Wanted: a hard inner end for a foam elevon, through which a sprung fork turns it with 6 mN m. The elevon is a wedge of 8.8 degrees with a round nose of 1.8 mm radius, 16.4 mm deep behind its hinge axis, with a thin skin on both faces. The axis is swept back by 10.5 degrees; the elevon's foam starts 31 mm from the aircraft's centreline, with an end parallel to it, and the hard end may reach inboard to 23.2 mm. A 0.8 mm carbon rod lies on the hinge axis and is pressed in from the front. The fork's jaws, 3.64 mm apart when free, reach to 12.3 mm outboard of the fuselage's face (17.7 mm from the centreline) and press with about 11 N; the wing may shift slightly along the hinge, and must pull off by hand. Make 200 a year, for left and right.

The jaws' 11 N would crush foam, and on a wedge they would work loose. This block of PA12 gives them two parallel faces instead.

- It continues the elevon's own section for 7.5 mm, so both skins run over it and bond it to the foam.
- A land on each face, 2 by 6 mm, makes the block 4 mm thick there. Each jaw is sprung open by 0.18 mm. Because the lands are parallel, a shift along the hinge neither loosens nor wedges the grip.
- The lands sit 8.4 mm behind the axis, where 6 mN m is a force of only 0.7 N. They stand proud of the skins, so the jaws touch nothing else.
- They are broached to thickness, since a print's tolerance would use up much of the 0.18 mm. Their edges are chamfered by 0.3 mm to lead the jaws on.
- A slit open to the nose takes the rod.
- The block is the same above and below, so it serves both sides.

The part in OpenSCAD (millimetres):

```openscad
// Elevon root. The elevon's hard inner end, under both skins. The fork grips its two parallel lands, which the wing's end play can't wedge. One piece serves both sides.
//
// Drawn as it lies on the right: the origin is on the hinge axis at the fuselage's face, 17.7 from the centreline; x runs outboard along the axis, y forward, z up.
// u is the distance outboard along the axis from that origin, and v the distance aft of the axis.

$fn = 96;
eps = 0.01;

SPAN = 320;
FIN = 1.5;
SKIN = 0.05;  // skins of glass laminate
TIP_X = SPAN / 2 - FIN - 2 * SKIN;
HINGE_SWEEP = 10.5;
ELEVON_NOSE = 1.8;
ELEVON_TAIL = 16.4;
ELEVON_WEDGE = 8.8;
ELEVON_ROOT_X = 23.5;
ELEVON_CORNER = 1.5;
HINGE_ROD = 0.8;
SHOULDER_X = 17.7;
// the elevon's hard root, and what the jaws grip: u, v, thickness
ROOT_BLOCK_X = 31;
LAND = [2, 6, 4];
LAND_AT = [9.7, 8.4];
LAND_CHAMFER = 0.3;

REFLEX = [-ELEVON_WEDGE / 2, 0, 0];  // at neutral the elevon's wedge lies level

// The u at which a line parallel to the centreline passes v.
function along_hinge(x, v) = (x - SHOULDER_X + v * sin(HINGE_SWEEP)) / cos(HINGE_SWEEP);

function elevon_top(v) = (ELEVON_NOSE - v * sin(ELEVON_WEDGE)) / cos(ELEVON_WEDGE);

function arc(middle, r, start, end, steps = 48) =
    [for (i = [0:steps]) let (a = start + (end - start) * i / steps) middle + r * [cos(a), sin(a)]];

// Between two distances from the centreline; the elevon's own trailing corner is round.
module elevon_outline(span, ahead = 2 * ELEVON_NOSE, tail = ELEVON_TAIL) {
    v = tail - ELEVON_CORNER;
    middle = [along_hinge(span[0] + ELEVON_CORNER, v), -v];
    polygon(concat(
        [[along_hinge(span[0], -ahead), ahead]],
        arc(middle, ELEVON_CORNER, 180 + HINGE_SWEEP, 270),
        [[along_hinge(span[1], tail), -tail], [along_hinge(span[1], -ahead), ahead]]
    ));
}

module elevon_section() {
    tail = ELEVON_TAIL + eps;
    polygon(concat(
        arc([0, 0], ELEVON_NOSE, -90, 90 + ELEVON_WEDGE),
        [[-tail, elevon_top(tail)], [-tail, -ELEVON_NOSE]]
    ));
}

// A length of the elevon's section. x is the hinge axis, and the flat underside lies level.
module elevon_blank(span) {
    length = along_hinge(TIP_X, ELEVON_TAIL);
    intersection() {
        rotate([90, 0, 90])
            linear_extrude(length)
                elevon_section();
        linear_extrude(4 * ELEVON_NOSE, center = true)
            elevon_outline(span);
    }
}

// The slit of the hinge rod in the elevon's nose.
module rod_slit() {
    translate([0, -HINGE_ROD / 2, -HINGE_ROD / 2])
        cube([along_hinge(TIP_X, ELEVON_TAIL), 2 * ELEVON_NOSE + HINGE_ROD / 2, HINGE_ROD]);
}

module lands() {
    wide = LAND[0];
    long = LAND[1];
    thick = LAND[2];
    translate([LAND_AT[0], -LAND_AT[1], 0])
        hull()
            for (side = [-1, 1])
                translate([0, side * (long - wide) / 2, 0]) {
                    cylinder(h = thick, r = wide / 2 - LAND_CHAMFER, center = true);
                    cylinder(h = thick - 2 * LAND_CHAMFER, r = wide / 2, center = true);
                }
}

difference() {
    union() {
        rotate(REFLEX)
            elevon_blank([ELEVON_ROOT_X, ROOT_BLOCK_X]);
        lands();
    }
    rod_slit();
}
```
